- Job: ties a sheet-metal control console, about 30 kg with its contents, to a steel deck, and closes its bottom round the cables.
- Datum: the deck's surface, x from the console's front, y from its middle.
- Deck: M8 threads at x = 45 and 165, y = ±122; a 60 mm cable hole at x = 105, y = 0, lined by a grommet that passes both sheets.
- Console body: drops over this part afterwards. It is 276 wide inside and 210 deep outside, and its front corners are rounded to 12. M4 screws come through its sides at x = 45 and 165, 18 above the deck, and are driven from outside with no hand inside.
- Indoors, damp but out of the spray. 300 a year.

One folded tray does both jobs: its bottom bolts to the deck, and its two upturned sides take the body's screws. I make it of 2 mm DC01, laser cut, folded twice and powder coated.

The sides stand 275 apart over their outer faces, 1 less than the body measures inside. At the full 276 the body would not slide down freely: about 0.08 of powder on each of the four faces that meet would make the fit 0.3 too tight, before any scatter of the folds. At 275 the powder leaves 0.7 for that scatter, and the M4 screws draw the sides together. The tray's sides are 28 high, which leaves 10 of sheet above the screws. With no hand inside to hold a nut, the side holes are 5.4 for self-clinching M4 nuts.

The M8 holes lie 15.5 from the outer faces, where the folds stiffen the sheet, and a 13 mm screw head still clears the bend. The tray is 184 deep, from x = 13 to 197. That keeps it clear of the body's rounded front corners without any notching.

The model, in CadQuery:

```python
"""Console floor."""

import cadquery as cq

CLEAR = {3: 3.4, 4: 4.5, 5: 5.5, 6: 6.6, 8: 9, 10: 11, 12: 13.5}
CLINCH_HOLE = 5.4  # for a self-clinching nut M4
CONSOLE_D = 210
CONSOLE_W = 280
SHEET_T = 2
SHEET_R = 2
TURN_UP = 28
CONSOLE_R = 12  # its two front edges are as round as the brake has room for
FLOOR_SCREWS_X, FLOOR_BOLTS, CABLE_HOLE = (45, 165), (120, 244), 60
FLOOR_PLAY = 0.5  # on each side, between tray and body, for powder and the scatter of the folds

CONSOLE_MIDDLE = (CONSOLE_D / 2, 0, 0)

y = CONSOLE_W / 2 - SHEET_T - FLOOR_PLAY
length = CONSOLE_D - 2 * (CONSOLE_R + 1)

# the tray: a sheet with both sides turned up
inside = (
    cq.Workplane("XY", origin=CONSOLE_MIDDLE)
    .workplane(offset=SHEET_T)
    .box(length, 2 * (y - SHEET_T), TURN_UP, centered=(True, True, False))
    .edges("|X and <Z")
    .fillet(SHEET_R)
)
floor = (
    cq.Workplane("XY", origin=CONSOLE_MIDDLE)
    .box(length, 2 * y, TURN_UP, centered=(True, True, False))
    .edges("|X and <Z")
    .fillet(SHEET_R + SHEET_T)
    .cut(inside)
)

# bolt holes and cable hole in the bottom
bolts = (
    cq.Workplane("XY", origin=CONSOLE_MIDDLE)
    .rarray(*FLOOR_BOLTS, 2, 2)
    .circle(CLEAR[8] / 2)
    .extrude(SHEET_T)
)
cable = cq.Workplane("XY", origin=CONSOLE_MIDDLE).circle(CABLE_HOLE / 2).extrude(SHEET_T)

# holes for the clinch nuts, through both sides
screws = (
    cq.Workplane("XZ")
    .pushPoints([(x, TURN_UP - 10) for x in FLOOR_SCREWS_X])
    .circle(CLINCH_HOLE / 2)
    .extrude(CONSOLE_W / 2, both=True)
)

result = floor.cut(bolts).cut(cable).cut(screws)
```
